The input shaft of the rotary table leaves the worm tunnel through the housing's right face, which is the datum, counting outward. Your part carries the shaft's inner bearing and keeps the housing's oil apart from the gear case's.

- Tunnel: 54 H6, with solid iron round it for M5 threads.
- Bearing: 6203, 40 across, from −1 to +11. It takes thrust toward the tunnel, and its inner ring is about 24.5 across at the side.
- Seal: for the shaft's 17 track, inside the bearing.
- A coupling hub, 42 across, ends at −11.5.
- The driven gear, 75 across its tips, sits on the shaft from 15 to 29.
- The gear case leaves a space 80 square, with corners R9.

The gear pushes with up to 400 N. Shaft, gear and this part must go in and come out as one unit, with its screws in reach. 40 a year.

The last demand sets the flange: the gear hides everything within 37.5 of the axis. I put four M5 screws on a 90 circle, where their heads clear the tooth tips by 3.25 and a key passes straight in. A round flange for that circle would foul the case, so it is 78 square with corners R8, which leaves 1 all round.

The blank is turned from C45 bar. The bearing seat, 40 H7, is bored in line with the 53.97 spigot, and the flange is milled square afterwards. The spigot is 10 long, 1.5 short of the coupling hub, and has an O-ring groove.

A rib 1.5 thick, bored 26, parts bearing and seal. It stops the outer ring and clears the inner one. A 17 × 30 × 7 seal goes in from the tunnel side, 0.5 below the face. At 11 thick, the flange ends level with the bearing and 4 short of the gear.

The part in CadQuery (millimetres):

```python
"""Input retainer."""

import cadquery as cq

CLEAR, COUNTERBORE = 5.5, 9.5  # M5
SLIP = 0.03  # off a spigot's diameter
EDGE = 0.5
WORM_BEARING = (17, 40, 12)
INPUT_SEAL = (17, 30, 7)
GROOVE_DEPTH, GROOVE_WIDTH = 1.6, 2.7  # room for an O-ring in a bore
SEAL_SUNK = 0.5  # a lip seal under the face round it
TUNNEL_D = 54
CAP_D, CAP_T, CAP_SPIGOT, CAP_SINK = 78, 11, 10, 5.2
CAP_GROOVE_AT = -6.7
RETAINER_RIB_D = 26
RETAINER_R, RETAINER_PCD = 8, 90  # a square flange: its screws lie outside the driven gear, so that the input unit goes in and comes out whole

spigot = (
    cq.Workplane("XY", origin=(0, 0, -CAP_SPIGOT))
    .circle((TUNNEL_D - SLIP) / 2)
    .extrude(CAP_SPIGOT)
)

# The groove of an O-ring that seals in a bore
groove = (
    cq.Workplane("XY", origin=(0, 0, CAP_GROOVE_AT))
    .circle(TUNNEL_D / 2)
    .circle(TUNNEL_D / 2 - GROOVE_DEPTH)
    .extrude(GROOVE_WIDTH)
)

retainer = (
    cq.Workplane("XY")
    .rect(CAP_D, CAP_D)
    .extrude(CAP_T)
    .edges("|Z")
    .fillet(RETAINER_R)
    .union(spigot)
    .cut(groove)
)

# Bearing seat from above, seal seat from below, with the rib between them
retainer = (
    retainer.faces(">Z")
    .workplane(origin=(0, 0, 0))
    .cboreHole(RETAINER_RIB_D, WORM_BEARING[1], WORM_BEARING[2])
    .faces("<Z")
    .workplane(origin=(0, 0, 0))
    .hole(INPUT_SEAL[1], INPUT_SEAL[2] + SEAL_SUNK)
)

# The edges of both end faces
retainer = retainer.faces("<Z or >Z").edges().chamfer(EDGE)

retainer = (
    retainer.faces(">Z")
    .workplane(origin=(0, 0, 0))
    .polarArray(RETAINER_PCD / 2, 45, 360, 4)
    .cboreHole(CLEAR, COUNTERBORE, CAP_SINK)
)

result = retainer
```
